The cradle of a welding positioner hangs between two trunnions, and this upright plate closes one side of it and holds a trunnion's boss. Datum is the boss's axis. The boss is 130 mm across. A second plate holds it 64 mm further in, and the trunnion's load acts 132 mm further out. That load is 40 kN, so the lever puts about 120 kN on this plate. The cradle's deck lies 120 mm above the axis. Its floor rises toward the plate at 8°, lies 117 mm below the axis there, and ends 152 mm behind it. The outer faces of the front and rear walls meet the plate 301 mm ahead and 371 mm behind. On the right side a degree scale is screwed on with four M6 screws, 285 mm each way at 90 mm up and 150 mm each way at 98 mm down. Everything else is welded. 60 plates a year.

The boss's lever triples the trunnion's load here, so the plate is 12 mm S355. On the 130 mm boss, 120 kN gives 77 MPa. Deck and floor take it on from there: each vertical section beside the boss has 237 × 12 mm, and half the load is 21 MPa of shear.

The plate fills the height between floor and deck, with 0.1 mm left at the floor's outer edge for fit. Its lower edge is cut square, so over the sloping floor the gap grows to 1.2 mm at the plate's inner face. It runs 310 mm forward and 380 mm back, 9 mm past the walls' faces at each end, which gives the weld a ledge. The boss's hole has 0.4 mm of play, since the boss is bored only after welding.

The outline and the hole are laser-cut, and the four M6 holes are tapped. Both sides get the same plate, because a second part number would cost more than four unused threads on the left.

The model, in FreeCAD:

```python
"""Side plate."""

import FreeCAD as App
import Part
from FreeCAD import Vector
from math import radians, tan

BOSS_D = 130
SCALE_SCREWS = [(way * y, z) for y, z in ((285, 90), (150, -98)) for way in (-1, 1)]
DECK_TOP = 130
DECK_T = 10
FLOOR_Z = -172
FLOOR_T = 12
FLOOR_FLAT = 175
FLOOR_RISE = 8
DECK_Z, FLOOR_TOP = DECK_TOP - DECK_T, FLOOR_Z + FLOOR_T
CRADLE_MID = 35
SIDE_X, SIDE_T, SIDE_HALF = 470, 12, 345


def drilled(d, places):
    """Round holes through the plate."""
    return [Part.makeCylinder(d / 2, SIDE_T + 2, Vector(x, y, -1)) for x, y in places]


def both_sides(right):
    return [*right, *[(-x, y) for x, y in right[::-1]]]


def floor_level(x):
    """Height of the floor's top, which rises toward the sides."""
    return FLOOR_TOP + max(0, abs(x) - FLOOR_FLAT) * tan(radians(FLOOR_RISE))


points = [Vector(CRADLE_MID + y, z, 0) for y, z in both_sides([(SIDE_HALF, floor_level(SIDE_X + SIDE_T - 4) + 0.1), (SIDE_HALF, DECK_Z)])]
plate = Part.Face(Part.makePolygon(points + points[:1])).extrude(Vector(0, 0, SIDE_T))
plate = plate.cut(drilled(BOSS_D + 0.4, [(0, 0)]) + drilled(6, SCALE_SCREWS))

result = plate
Part.show(result)
```
